Everything in our robot's turret stands on one floor. Origin: the turning axis at table height; x to the back, y to the far side.

- Spindle: 29 mm pilot, flange landing at z 75, four M4 on a 37 mm circle at 45°.
- Fixed plate below, top at z 66.2. A 5 mm stop pin hangs beside it at (-32, 0), down to z 63.5.
- Base gearmotor on top at (-28, 63), face at z 75: 16 mm pilot, 32 mm body, four M3 on a 26 mm circle at 45°.
- Bearing bracket below it: M4 screws at (-46.75, 55 and 71), 3 mm dowels at (-46.75, 49.5 and 76.5).
- Cord winch on the motor's shaft: 14 mm hub up to z 72.5, 29 mm flange up to z 65.5.
- Side plates against y ±40.5: 4 mm dowels at x -28 and 11, M4 screws 10.5 mm either side. Height z 71, but z 81 for the far plate's front group, as that plate passes over the motor's support.
- Liner: M3 at (-36, ±28) and (20, ±24).

Loads: 13 Nm tilting, 300 N cord pull at the motor. Dry room, 50 a year.

One piece has to hold the spindle, motor, bracket and both side plates in line, so I mill it from a 6061-T6 block, with no joints between those seats.

The plate is 8 mm thick, from z 67 to 75, which leaves 0.8 mm over the fixed plate below. Its sides at y ±40.5 are the side plates' seats. A tongue, with one corner rounded to 16.5 mm, runs out under the gearmotor.

The tongue crosses the line of the far plate, so that plate can't be screwed to the floor's edge there. An upstand 32 mm long, 7.5 mm thick and 12 mm high takes its front screws and dowel instead.

Spindle, gearhead and dowel holes are close fits, because they set the cords' alignment. The gearhead's screws come from below in 3.2 mm deep counterbores, which keeps their heads off the parts under the floor. The stop pin's hole is blind, 6.5 mm deep. The inner corner beside the tongue has a 4.2 mm radius for the cutter.

The part in FreeCAD (millimetres):

```python
"""Turret floor."""

import math
import FreeCAD as App
import Part
from FreeCAD import Vector

Y = Vector(0, 1, 0)
Z = Vector(0, 0, 1)
SIDES = (1, -1)
PITCH = {1.6: 0.35, 2: 0.4, 2.5: 0.45, 3: 0.5, 4: 0.7, 5: 0.8, 6: 1}
CLEARANCE = {1.6: 1.8, 2: 2.4, 2.5: 2.9, 3: 3.4, 4: 4.5, 5: 5.5}
TURRET_MOTOR = {"pilot": 16, "circle": 26, "screw": 3, "screws": 4}
SMALL_DOWEL_D = 3
LEAD_IN = 0.3
BASE_STOP_R = 32
BASE_STOP_D = 5
BASE_STOP_SEAT = 6.5
SPINDLE_PILOT = 29
SPINDLE_CIRCLE = 37
FLOOR_Z, FLOOR_TOP, FLOOR_FRONT, FLOOR_BACK, TONGUE_R = 67, 75, -50.5, 28, 16.5
UPSTAND_X, UPSTAND_T, UPSTAND_H = (-44, -12), 7.5, 12  # the far plate's front is screwed to it
SIDE_Y = 40.5
PLATE_T = 4.76
PLATE_DOWEL_X, PLATE_SCREW_PITCH, DOWEL_D, DOWEL_L = (-28, 11), 21, 4, 12  # each side plate has two dowels, each between two screws
LINER_POSTS = [(x, side * y) for x, y in ((-36, 28), (20, 24)) for side in SIDES]
BASE_MOTOR = (-28, 63)
STIRRUP_LEG = (7.5, 2 * TONGUE_R)
STIRRUP_PITCH = 16
STIRRUP_DOWEL_PITCH = 27


def polar(r, angle):
    return r * math.cos(math.radians(angle)), r * math.sin(math.radians(angle))


def circle_of(d, count, start=0):
    return [polar(d / 2, start + 360 * k / count) for k in range(count)]


def bores(spots, along, d, depth):
    return [Part.makeCylinder(d / 2, depth, spot, along) for spot in spots]


def clear(spots, along, m, depth, counterbore=None):
    tools = bores(spots, along, CLEARANCE[m], depth)
    if counterbore:
        tools += bores(spots, along, *counterbore)
    return tools


def tapped(spots, along, m, depth, through=False):
    tools = bores(spots, along, m, depth)
    if not through:
        tools += bores(spots, along, m - PITCH[m], depth + 2 * PITCH[m])
    return tools


def reamed(spots, along, d, depth, through=True):
    tools = bores(spots, along, d, depth)
    if not through:
        tools += bores(spots, along, d - 0.2, depth + 0.6)
    return tools + [Part.makeCone(d / 2 + LEAD_IN, d / 2, LEAD_IN, spot, along) for spot in spots]


def at_height(spots, z):
    return [Vector(x, y, z) for x, y in spots]


def face_circle(motor, x=0, y=0):
    """The screw circle in a gearhead's face."""
    return [(x + u, y + v) for u, v in circle_of(motor["circle"], motor["screws"], 45 if motor["screws"] == 4 else 90)]


SPINDLE_SCREWS = circle_of(SPINDLE_CIRCLE, 4, 45)
FLOOR_T = FLOOR_TOP - FLOOR_Z
FLOOR_MIDDLE = (FLOOR_Z + FLOOR_TOP) / 2
STIRRUP_SCREWS, STIRRUP_DOWELS = ([(FLOOR_FRONT + STIRRUP_LEG[0] / 2, BASE_MOTOR[1] + side * pitch / 2) for side in SIDES] for pitch in (STIRRUP_PITCH, STIRRUP_DOWEL_PITCH))


def plate_dowels(near):
    """x and z; the far plate's front one is in the upstand."""
    return list(zip(PLATE_DOWEL_X, (FLOOR_MIDDLE if near else FLOOR_TOP + UPSTAND_H / 2, FLOOR_MIDDLE)))


def plate_fixings(near):
    face, inward = (-SIDE_Y, Y) if near else (SIDE_Y, -Y)
    tools = []
    for x, z in plate_dowels(near):
        through = z > FLOOR_TOP
        screws = [Vector(x + side * PLATE_SCREW_PITCH / 2, face, z) for side in SIDES]
        tools += reamed([Vector(x, face, z)], inward, DOWEL_D - 0.02, UPSTAND_T if through else DOWEL_L - PLATE_T, through)
        tools += tapped(screws, inward, 4, UPSTAND_T if through else 9, through)
    return tools


SPINDLE_SEAT = reamed([Vector(0, 0, FLOOR_TOP)], -Z, SPINDLE_PILOT, FLOOR_T)
FLOOR_HOLES = [
    *tapped(at_height(SPINDLE_SCREWS, FLOOR_Z), Z, 4, FLOOR_T, True),  # spindle threads
    *tapped(at_height(LINER_POSTS, FLOOR_TOP), -Z, 3, FLOOR_T, True),  # liner threads
    *reamed(at_height([BASE_MOTOR], FLOOR_TOP), -Z, TURRET_MOTOR["pilot"], FLOOR_T),  # gearhead pilot
    *clear(at_height(face_circle(TURRET_MOTOR, *BASE_MOTOR), FLOOR_Z), Z, TURRET_MOTOR["screw"], FLOOR_T, counterbore=(6, 3.2)),  # gearhead screws
    *reamed([Vector(-BASE_STOP_R, 0, FLOOR_Z)], Z, BASE_STOP_D - 0.02, BASE_STOP_SEAT, False),  # stop pin
    *clear(at_height(STIRRUP_SCREWS, FLOOR_TOP), -Z, 4, FLOOR_T),  # stirrup screws
    *reamed(at_height(STIRRUP_DOWELS, FLOOR_TOP), -Z, SMALL_DOWEL_D + 0.03, FLOOR_T),  # stirrup dowels
    *plate_fixings(True),
    *plate_fixings(False),
]


def floor_outline():
    x, y = BASE_MOTOR
    r = 4.2  # fillet between the tongue and the far side
    corner_x = x + TONGUE_R
    points = at_height([(x, y + TONGUE_R), (FLOOR_FRONT, y + TONGUE_R), (FLOOR_FRONT, -SIDE_Y), (FLOOR_BACK, -SIDE_Y), (FLOOR_BACK, SIDE_Y), (corner_x + r, SIDE_Y)], FLOOR_Z)
    fillet_end = Vector(corner_x, SIDE_Y + r, FLOOR_Z)
    fillet_u, fillet_v = polar(r, 225)
    fillet_middle = Vector(corner_x + r + fillet_u, SIDE_Y + r + fillet_v, FLOOR_Z)
    tongue_start = Vector(corner_x, y, FLOOR_Z)
    tongue_u, tongue_v = polar(TONGUE_R, 45)
    tongue_middle = Vector(x + tongue_u, y + tongue_v, FLOOR_Z)
    edges = [Part.LineSegment(a, b).toShape() for a, b in zip(points, points[1:])]
    edges.append(Part.Arc(points[-1], fillet_middle, fillet_end).toShape())
    edges.append(Part.LineSegment(fillet_end, tongue_start).toShape())
    edges.append(Part.Arc(tongue_start, tongue_middle, points[0]).toShape())
    return Part.Face(Part.Wire(edges))


floor = floor_outline().extrude(Z * FLOOR_T)
upstand = Part.makeBox(UPSTAND_X[1] - UPSTAND_X[0], UPSTAND_T, UPSTAND_H, Vector(UPSTAND_X[0], SIDE_Y - UPSTAND_T, FLOOR_TOP))
floor = floor.fuse(upstand).removeSplitter()
for tool in SPINDLE_SEAT + FLOOR_HOLES:
    floor = floor.cut(tool)

result = floor.removeSplitter()
Part.show(result)
```
